Rigid lines carry oil along the open side of an underwater vehicle, between the hoses from a valve pack and those to two thrusters. Each line ends in cutting-ring unions for 20 mm tube, whose inner stops are 310 mm apart, and is held near both ends by plastic clamps bored 19.9 mm; it passes up to 62 L/min in either direction at 20 MPa, with a relief valve at 22 MPa, in seawater. Four are needed a year.

The unions settle the outside diameter and the length, which leaves wall and metal to choose. A 2.5 mm wall gives a 15 mm bore, where 62 L/min runs at 5.8 m/s. With 4 mm the bore would be 12 mm and the speed 9 m/s, for strength that isn't needed: at 22 MPa the hoop stress with 2.5 mm is 22 × 20 / (2 × 2.5) = 88 MPa. A 1.5 mm wall would see 147 MPa and give the cutting ring less to bite on.

Stainless 316 needs no paint, which the rings and clamps would scrape off. It yields near 205 MPa, more than twice the stress. Seawater that stays in the crevices under rings and clamps can still pit it, so the lines are rinsed with fresh water after each dive, and a tube that shows rust at the edge of a ring or clamp is replaced. Pits can also hide there, so each year one tube is cut out and looked at where rings and clamps covered it; if it is pitted, all four are replaced.

So I saw standard hydraulic tube square to 310 mm. Straight pieces need no bending, and all four are alike.

The model, in build123d:

```python
"""Pipe."""

from build123d import *

PIPE = (20, 2.5)
PIPE_ZS = (1060, 1370)


def outline(points, plane=Plane.XY):
    """A closed sketch. A third number at a corner is its radius, or its chamfer if negative."""
    turning = sum(a[0] * b[1] - b[0] * a[1] for a, b in zip(points, points[1:] + points[:1]))
    with BuildSketch(plane) as sketch:
        with BuildLine():
            Polyline(*[p[:2] for p in (points if turning > 0 else points[::-1])], close=True)
        make_face()
        for u, v, *size in points:
            if size:
                corner = sketch.vertices().sort_by_distance((u, v, 0))[0]
                fillet(corner, size[0]) if size[0] > 0 else chamfer(corner, -size[0])
    return sketch.sketch


def turned(points, mode=Mode.ADD):
    """Revolves (diameter, z) points about z."""
    revolve(outline([(d / 2, *rest) for d, *rest in points], Plane.XZ), Axis.Z, mode=mode)


with BuildPart() as pipe:
    turned([(PIPE[0], 0), (PIPE[0], PIPE_ZS[1] - PIPE_ZS[0]), (PIPE[0] - 2 * PIPE[1], PIPE_ZS[1] - PIPE_ZS[0]), (PIPE[0] - 2 * PIPE[1], 0)])

result = pipe.part
```
